Near half of a robot forearm's rear shell, 100 a year. It carries the elbow's torque and houses the twist motor. Datum: elbow centre; z along the forearm, near side -y.
- Elbow horn: Ø20.5, face at y = -19, boss Ø8, eight M2 on Ø16, the first 25° off z toward -x. Torque 3.2 N m.
- Upper arm: elbow ball of radius 28.5 with flats at y = ±20, then a Ø50 tube. It folds 160°, toward +x.
- Twist motor, screwed to the far half: x -35.3 to 11.3, y ±14.3, z 85 to 119.
- Bearing housing Ø57.5, z 126 to 131.8, must float 0.35 mm; six M2.5 x 8 button screws, heads Ø4.7, on Ø52.5, the first 30° off x; bearing face at z = 132. Next link from z = 136.6.
- The next link's lead coils on a deck over the motor, within a radius of 25 about the z axis, z 118.8 to 125.5. A Ø2 peep hole at (x, z) = (-15, 95.5) looks on the motor's near flank.
- Far half meets at y = 0, with M2.5 screws and Ø5.6 spigots at (x, z) = (-29, 35), (-3, 62), (-37, 74), (20, 110), (-33, 123).
- A Ø41 bayonet cap closes the elbow.

The shape has to dodge a folding arm and wrap a motor and a bearing, and no mould is justified for 100 pieces. It is printed in PA12 powder with 2.5 mm walls.

The upper arm folds toward +x, so the Ø50 tube is set 20 mm the other way. It swells to about Ø62 at the front, which leaves 2 mm of wall round the Ø58.2 pocket where the bearing housing floats. The end wall takes the housing's screws. Their Ø3.2 holes allow the float of 0.35 mm, and so do the Ø5.4 recesses round the heads: (5.4 - 4.7) / 2 = 0.35 mm. Recesses of Ø5.2, as for the other M2.5 screws, would leave the heads only 0.25 mm, 0.1 mm too little. The far half takes three of the six screws, and its designer is asked for the same Ø5.4.

At the elbow a round ear of 26 mm radius lies on the horn. Its eight holes are Ø3.4, to take brass sleeves 4 mm long, so that the screws clamp on metal and not on creeping nylon. Each carries 3200 / (8 x 8) = 50 N sideways. A 6 mm pocket outside sinks the screw heads and holds the cap's bayonet groove. Between the ears the neck is cut away to let the arm fold. The five bosses have recesses for the spigots and holes for M2.5 inserts.

CAD program (build123d, mm):

```python
"""Rear forearm near."""

import functools
import math
from collections import namedtuple
from build123d import *

UPPER_ARM = 250
J5_Z = 121
FOREARM = 250
WALL = 2.5
PLAY = 0.2
SEAM = 0.6
BLEND = 8  # between a tube and its bulb
BOSS_D, SPIGOT_D, SPIGOT_H, SHELL_SEAT = 8.5, 5.6, 1.5, 4.5  # M2.5 joints of the halves
CLEAR = {2: 2.4, 2.5: 2.9, 3: 3.4}  # clearance holes, ISO 273 medium
CLOSE = {2: 2.2, 2.5: 2.7}  # ISO 273 fine, where a printed piece meets only the machined holes of a horn
SINK = {2: 4.2, 2.5: 5.2}
INSERT_L = {2: 3, 2.5: 4}
LIMITER_D = {2: 3.4, 2.5: 4}  # brass sleeves that take the clamping force of a screw
FAR = 60  # a cut this long leaves any link
SLEEVE_L = 5
CLAMP_W = 9
CLAMP_FACE = 3.5
Servo = namedtuple("Servo", "w l d nose corner horn_d horn_h boss_d pcd screw side_x side_gap corner_x corner_gap socket_x idler_bore")
SMALL = Servo(28.5, 46.5, 34, 11.25, 3.5, 20.5, 2, 8, 16, 2, (-4, -28), 12, (8, -32), 22, -16, 12)  # Dynamixel XM430
CASE_EDGE = 1
EIGHT = range(0, 360, 45)
SMALL_Y = SMALL.d / 2 + SMALL.horn_h
Bearing = namedtuple("Bearing", "bore od w")
FOUR_POINT = Bearing(38.1, 47.625, 4.763)  # KAA15XL0, preloaded: it takes the arm's bending moment without the servo's shaft
HUB_L = 14
RETAINER_T = 3.04
BEARING_TOP = HUB_L - RETAINER_T
HUB_SEAT = BEARING_TOP - FOUR_POINT.w
HOUSING_D, HOUSING_PCD, HOUSING_GRIP, LIP_D, FLOAT = 57.5, 52.5, 2.5, 44.5, 0.35  # a housing floats until its screws are tight
HOUSING_HEAD = 4.7  # button heads of those screws, which float with it
CHAMBER_R, CHAMBER_WALL, CHAMBER_TOP, DECK_T = 25, 1.5, 4.5, 2.5
DECK_CLAMP = (18, -12)
COIL_Z = 1.5
EAR_R = 26
EAR_POCKET = 6
ELBOW_Y = 30
HORN_GRIP = {2: 4, 2.5: 3.5}  # under the screws of the ears, which go one diameter into a horn
CAP_D = 41
CAP_FIELD = 36
CAP_SUNK = 1
ELBOW_CAP_TURN = 86
SKIRT_L = 5
CAP_TWIST = 35
LUG_T = 1.6
LUG_ARC = 20
LUG_GROOVE_R = 20.3
DETENT_R, DETENT, DETENT_CREST, DETENT_LEAD = 19.7, 0.55, 0.4, 20  # its teeth climb at DETENT_LEAD degrees and hold at 45
TUBE_R, UPPER_X, UPPER_DOME_Z, BEND_Z, BEND_RADIUS, NECK_ANGLE, NECK_L = 25, -30, 80, 208.7, 28, 40, 31
ELBOW_R = 28.5
ELBOW_FLAT = 20
ELBOW_BOSS = 22.5
FORE_X, FORE_DOMES, FORE_NECK_ANGLE, J5_SEAM = -20, (52, 108), -25, 136
FORE_BULB = [(66, -6, 7), (72, -5.5, 12.5), (78, -5, 17.4), (85, -4.4, 21.8), (92, -3.4, 24.9), (100, -2.2, 27.8), (108, -1.2, 29.7),
             (117, -0.4, 30.8), (127, 0, 31.2), (J5_SEAM, 0, 31)]
ELBOW_ROWS = [(0, -EAR_R, EAR_R, ELBOW_Y, 5), (7, -25.1, 25.1, ELBOW_Y, 5), (14, -24, 21.9, ELBOW_Y, 5.2), (21, -23.6, 16, 29.9, 6.3),
              (28, -23.4, 12.9, 28.7, 9.7), (35, -23.2, 12.9, 26.5, 13.3), (42, -22.6, 13, 23.8, 15.6), (49, -21.6, 13, 21, 16.2),
              (56, -20, 13, 18, 15.5)]
FORE_BOSSES, FORE_CLAMP = [(-29, 35), (-3, 62), (-37, 74), (20, 110), (-33, 123)], (-22, 16, 64)
PEEP_HOLE, PEEP_D = (-15, 95.5), 2
HOOD_START, HOOD_ARC = 85, 86  # between its ears the neck covers this arc of the elbow, and ends in blunt lips
UP = (Align.CENTER, Align.CENTER, Align.MIN)
DOWN = (Align.CENTER, Align.CENTER, Align.MAX)
CUT = Mode.SUBTRACT
NEAR_SIDE, FAR_SIDE = -1, 1


def polar(r, angle):
    return r * math.cos(math.radians(angle)), r * math.sin(math.radians(angle))


def frame(origin, z, x):
    return Plane(origin, x_dir=x, z_dir=z).location


def side_plane(y):
    """A sketch on it reads (x, z); it extrudes toward the near side."""
    return Plane.XZ.offset(-y)


def facing(side, x, y, z):
    """A place on one side of a link whose z points away from the middle."""
    return frame((x, side * y, z), (0, side, 0), (1, 0, 0))


SERVO_5 = frame((0, 0, J5_Z), (0, 0, 1), (1, 0, 0))
FORE_NECK = Rot(0, FORE_NECK_ANGLE, 0)


def horn_holes(s, angles):
    return [polar(s.pcd / 2, a) for a in angles]


def side_holes(s, side):
    """Mouths of the four tapped holes in one flank of a servo, z outward."""
    return [facing(side, x, s.w / 2, -s.horn_h - s.d / 2 + k * s.side_gap / 2) for x in s.side_x for k in (-1, 1)]


def ring_of(r, count, first=0):
    return [polar(r, first + 360 * k / count) for k in range(count)]


def deck_clamp(side):
    """The sleeve beside one flank of a twist joint's servo: z along the lead, and the keyhole open toward -y."""
    return Pos(SMALL.socket_x, side * DECK_CLAMP[0], DECK_CLAMP[1]) * Rot(0, 0, 90 - 90 * side)


HOUSING_HOLES = ring_of(HOUSING_PCD / 2, 6, 30)


def rods(spots, d, y0, y1):
    """Round bars along y, through the (x, z) spots."""
    with BuildPart() as bars:
        with BuildSketch(side_plane(y0)):
            with Locations(*spots):
                Circle(d / 2)
        extrude(amount=y0 - y1)
    return bars.part


def block(x, y, z):
    """A box between the limits given for each axis."""
    return Solid.make_box(*(abs(b - a) for a, b in (x, y, z)), Plane((min(x), min(y), min(z))))


def counterbores(mouths, d, grip, series=CLEAR):
    """Holes for screws of size d that go into these mouths through grip mm of plastic."""
    with BuildPart() as holes:
        with Locations(*mouths):
            Cylinder(series[d] / 2, grip + 1, align=UP)
        with Locations(*(m * Pos(0, 0, grip) for m in mouths)):
            Cylinder(SINK[d] / 2, FAR / 2, align=UP)
    return holes.part


def pads(mouths):
    """Bosses that stand on these mouths and reach out to the wall."""
    with BuildPart() as bosses:
        with Locations(*mouths):
            Cylinder(BOSS_D / 2, FAR / 2, align=UP)
    return bosses.part


def clamp_bosses(clamps, reach=FAR / 2):
    """Blocks round these sleeves, which reach out to the wall."""
    with BuildPart() as bosses:
        with Locations(*(at * Pos(0, -CLAMP_FACE, 0) for at in clamps)):
            Box(CLAMP_W, CLAMP_FACE + reach, SLEEVE_L, align=(Align.CENTER, Align.MIN, Align.MIN))
    return bosses.part


def sector(r, start, arc):
    with BuildSketch() as fan:
        with BuildLine():
            rim = CenterArc((0, 0), r, start, arc)
            Polyline(rim @ 1, (0, 0), rim @ 0)
        make_face()
    return fan.sketch


def crease(part, *bodies):
    """The edges along which two bodies of a part meet."""
    skins = [b.shells()[0] for b in bodies]
    return [e for e in part.edges() if all(s.distance_to(e @ 0.5) < 1e-3 for s in skins)]


def bulb(rows, wall=0):
    with BuildPart() as body:
        for z, x, r in rows:
            with BuildSketch(Plane.XY.offset(z)):
                with Locations(Location((x, 0), 90)):
                    Circle(r - wall)
        loft()
    return body.part


def neck(rows, wall=0):
    with BuildPart() as body:
        for z, x0, x1, y, r in rows:
            with BuildSketch(Plane.XY.offset(z)):
                with Locations(((x0 + x1) / 2, 0)):
                    RectangleRounded(x1 - x0 - 2 * wall, 2 * (y - wall), r - wall)
        loft()
    return body.part


def fork_skin(rows):
    """A neck that ends in round ears."""
    z, x0, x1, y, r = rows[0]
    with BuildPart() as body:
        with BuildSketch():
            RectangleRounded(x1 - x0, 2 * y, r)
            split(bisect_by=Plane.YZ)
        revolve(axis=Axis.Y, revolution_arc=180)
        add(neck(rows))
    return body.part


def ball(r):
    with BuildPart() as body:
        Sphere(r, rotation=(90, 0, 0))
    return body.part


def ball_room(r, flat):
    """The room between a fork's ears, which lie at y = +-flat, for a ball of radius r."""
    with BuildPart() as room:
        add(ball(r))
        add(rods([(0, 0)], 2 * (EAR_R + 2 * SEAM), -flat, flat))
        Box(3 * r, 2 * flat, 3 * r, mode=Mode.INTERSECT)
    return room.part


@functools.cache
def servo_block(s, play=0):
    with BuildPart() as case:
        with BuildSketch(Plane.XY.offset(play - s.horn_h)) as outline:
            with Locations((s.nose - s.l / 2, 0)):
                Rectangle(s.l + 2 * play, s.w + 2 * play)
            chamfer(outline.vertices(), s.corner)
        extrude(amount=-s.d - 2 * play)
        chamfer(case.edges().filter_by(Axis.Z, reverse=True), CASE_EDGE)
    return case.part


def servo_pocket(s, at, seat=(0, 0, 0)):
    """Room for a servo. It has no play toward the face that it is screwed to, which lies the way of seat."""
    return Pos(*(-PLAY * v for v in seat)) * at * servo_block(s, PLAY)


@functools.cache
def twist_seat():
    """Room for a bearing housing behind the end wall of a link, and the holes for its screws; from the horn's face."""
    with BuildPart() as room:
        with Locations((0, 0, BEARING_TOP)):
            Cylinder(HOUSING_D / 2 + FLOAT, BEARING_TOP - CHAMBER_TOP, align=DOWN)
            Cylinder(LIP_D / 2, HUB_L, align=UP)
            with Locations(*HOUSING_HOLES):
                Cylinder(2.5 / 2 + FLOAT, HOUSING_GRIP, align=UP)
                with Locations((0, 0, HOUSING_GRIP)):
                    Cylinder(HOUSING_HEAD / 2 + FLOAT, HOUSING_GRIP, align=UP)
    return room.part


def coil_chamber(r, side):
    """A deck of radius r, level with a servo's face, and the wall within which the lead coils. It comes up through a notch at one side."""
    floor = -SMALL.horn_h - PLAY
    with BuildPart() as chamber:
        with BuildSketch(Plane.XZ):
            Polygon((0, floor - DECK_T), (r, floor - DECK_T), (r, floor), (0, floor), align=None)
            with Locations((CHAMBER_R, floor)):
                Rectangle(CHAMBER_WALL, CHAMBER_TOP - floor, align=Align.MIN)
        revolve(axis=Axis.Z)
        with Locations(deck_clamp(side) * Pos(0, -CLAMP_W / 2, SLEEVE_L)):
            Box(CLAMP_W, CLAMP_W - 1, COIL_Z - DECK_CLAMP[1] - SLEEVE_L, align=(Align.CENTER, Align.MIN, Align.MIN), mode=CUT)
    return chamber.part


def detent_tooth(way):
    """The tooth on a cap's lug points outward (way 1), that in the ear inward (-1). Their steep flanks meet when the cap is locked."""
    corners = [(1, 1), (0, 0), (0, -DETENT_CREST), (1, -DETENT_CREST - 1 / math.tan(math.radians(DETENT_LEAD)))]  # under the crest, along the rim
    with BuildSketch() as tooth:
        Polygon(*(polar(DETENT_R + way * (DETENT / 2 - under), way * math.degrees((along - DETENT / 2) / DETENT_R)) for under, along in corners), align=None)
    return tooth.sketch


@functools.cache
def cap_seat():
    """Pocket in an ear for the horn screws, with the bayonet of its cap; z = 0 is the ear's face."""
    with BuildPart() as room:
        with Locations((0, 0, -CAP_SUNK)):
            Cylinder(CAP_D / 2 + PLAY, 3, align=UP)
        Cylinder(CAP_FIELD / 2 + PLAY, EAR_POCKET, align=DOWN)
        with BuildSketch(Plane.XY.offset(-SKIRT_L - PLAY)):
            with PolarLocations(0, 2):
                add(sector(LUG_GROOVE_R, -LUG_ARC / 2 - 1, LUG_ARC + CAP_TWIST + 2))
                add(detent_tooth(-1), mode=CUT)
        extrude(amount=LUG_T + PLAY + 0.05)
        with BuildSketch(Plane.XY.offset(-SKIRT_L - PLAY)):
            with PolarLocations(0, 2):
                add(sector(LUG_GROOVE_R, CAP_TWIST - LUG_ARC / 2 - 1, LUG_ARC + 2))
        extrude(amount=SKIRT_L)
    return room.part


def half(shell, side, bosses):
    """One half of a shell. The far one has spigots and screw seats, the near one holes for inserts."""
    with BuildPart() as piece:
        add(shell)
        split(bisect_by=Plane.XZ, keep=Keep.TOP if side == NEAR_SIDE else Keep.BOTTOM)
        if side == FAR_SIDE:
            with Locations(*(facing(NEAR_SIDE, x, 0, z) for x, z in bosses)):
                Cone(SPIGOT_D / 2, SPIGOT_D / 2 - PLAY, SPIGOT_H, align=UP)
            add(counterbores([facing(FAR_SIDE, x, -SPIGOT_H, z) for x, z in bosses], 2.5, SHELL_SEAT + SPIGOT_H), mode=CUT)
        else:
            add(rods(bosses, SPIGOT_D + PLAY, 0, -SPIGOT_H), mode=CUT)
            add(rods(bosses, 2.5 + 1, 0, -SPIGOT_H - INSERT_L[2.5] - 1.5), mode=CUT)
    return piece.part


def ear_holes(s, angles):
    """(x, z) of the horn screws about a pitch axis; 0 degrees lies along the link."""
    return [(y, x) for x, y in horn_holes(s, angles)]


def horn_seat(s, side, angles):
    """Holes in an ear, and the spot face for the screws' heads. The near ear takes the horn's torque, and has a limiter in each hole."""
    face = s.d / 2 + s.horn_h
    with BuildPart() as seat:
        add(rods(ear_holes(s, angles), (LIMITER_D if side == NEAR_SIDE else CLOSE)[s.screw], side * face, side * FAR))
        add(rods([(0, 0)], s.pcd + SINK[s.screw], side * (face + HORN_GRIP[s.screw]), side * FAR))
    return seat.part


def upper_tube(r):
    with BuildPart() as tube:
        with BuildSketch(Plane.XZ):
            with BuildLine():
                dome = CenterArc((UPPER_X, UPPER_DOME_Z), r, -90, -90)
                Polyline(dome @ 1, (UPPER_X - r, BEND_Z), (UPPER_X, BEND_Z), dome @ 0)
            make_face()
        revolve(axis=Axis((UPPER_X, 0, 0), (0, 0, 1)))
        revolve(tube.faces().filter_by(GeomType.PLANE), Axis((UPPER_X + BEND_RADIUS, 0, BEND_Z), (0, 1, 0)), NECK_ANGLE)
        extrude(tube.faces().filter_by(GeomType.PLANE), amount=NECK_L)
    return tube.part


FORE_MOUNTS = [SERVO_5 * m for m in side_holes(SMALL, 1)]
FORE_CLAMPS = [SERVO_5 * deck_clamp(1), Pos(FORE_CLAMP)]
ELBOW_CAPS = {NEAR_SIDE: Rot(0, ELBOW_CAP_TURN, 0) * facing(NEAR_SIDE, 0, ELBOW_Y, 0), FAR_SIDE: FORE_NECK * facing(FAR_SIDE, 0, ELBOW_Y, 0)}


def fore_tube(r):
    with BuildPart() as tube:
        with BuildSketch(Plane.XZ):
            with BuildLine():
                rear = CenterArc((FORE_X, FORE_DOMES[0]), r, -90, -90)
                front = CenterArc((FORE_X, FORE_DOMES[1]), r, 180, -90)
                Line(rear @ 1, front @ 0)
                Line(front @ 1, rear @ 0)
            make_face()
        revolve(axis=Axis((FORE_X, 0, 0), (0, 0, 1)))
    return tube.part


@functools.cache
def rear_forearm_shell():
    ear_in = ELBOW_FLAT + SEAM
    with BuildPart(mode=Mode.PRIVATE) as room:
        add(bulb(FORE_BULB, WALL))
        add(fore_tube(TUBE_R - WALL))
        add(FORE_NECK * neck(ELBOW_ROWS[-5:], WALL))
        add(ball(ELBOW_R + SEAM + WALL), mode=CUT)
        add(block((-FAR, FAR), (-FAR, FAR), (J5_Z + HUB_SEAT, FOREARM)), mode=CUT)
        add(SERVO_5 * coil_chamber(FAR, 1), mode=CUT)
        add(rods(FORE_BOSSES, BOSS_D, -FAR, FAR), mode=CUT)
        add(pads(FORE_MOUNTS), mode=CUT)
        add(clamp_bosses(FORE_CLAMPS), mode=CUT)
    tube, swell, fork = fore_tube(TUBE_R), bulb(FORE_BULB), FORE_NECK * fork_skin(ELBOW_ROWS)
    with BuildPart() as shell:
        add([swell, tube])
        fillet(crease(shell.part, swell, tube), BLEND)
        fillet(shell.faces().filter_by(GeomType.PLANE).sort_by(Axis.Z)[-1].edges(), 1.5)
        add(fork)
        fillet(crease(shell.part, fork, tube), BLEND)
        add(ball_room(ELBOW_R + SEAM, ear_in), mode=CUT)
        with BuildSketch(Plane.XZ):
            add(sector(ELBOW_R + 2 * WALL, HOOD_START + HOOD_ARC, 360 - HOOD_ARC))
        extrude(amount=ear_in, both=True, mode=CUT)
        with BuildPart(mode=Mode.PRIVATE) as relief:  # for the upper arm's neck when the arm is straight
            add(Pos(0, 0, -UPPER_ARM) * upper_tube(TUBE_R + SEAM))
            for side in (NEAR_SIDE, FAR_SIDE):
                add(rods([(0, 0)], 2 * (EAR_R + SEAM), side * (ELBOW_FLAT + SEAM / 2), side * FAR), mode=CUT)
        add(relief.part, mode=CUT)
        add(room.part, mode=CUT)
        for side in (NEAR_SIDE, FAR_SIDE):
            add(rods([(0, 0)], ELBOW_BOSS, side * SMALL_Y, side * (ear_in + 1)))
            add(ELBOW_CAPS[side] * cap_seat(), mode=CUT)
        add(SERVO_5 * twist_seat(), mode=CUT)
        add(servo_pocket(SMALL, SERVO_5, (0, 1, 0)), mode=CUT)
    return shell.part


with BuildPart() as piece:
    add(half(rear_forearm_shell(), NEAR_SIDE, FORE_BOSSES))
    add(FORE_NECK * horn_seat(SMALL, NEAR_SIDE, EIGHT), mode=CUT)
    add(rods([(0, 0)], SMALL.boss_d + PLAY, -SMALL_Y, -FAR), mode=CUT)
    add(rods([PEEP_HOLE], PEEP_D, -SMALL.w / 2, -FAR), mode=CUT)

result = piece.part
```
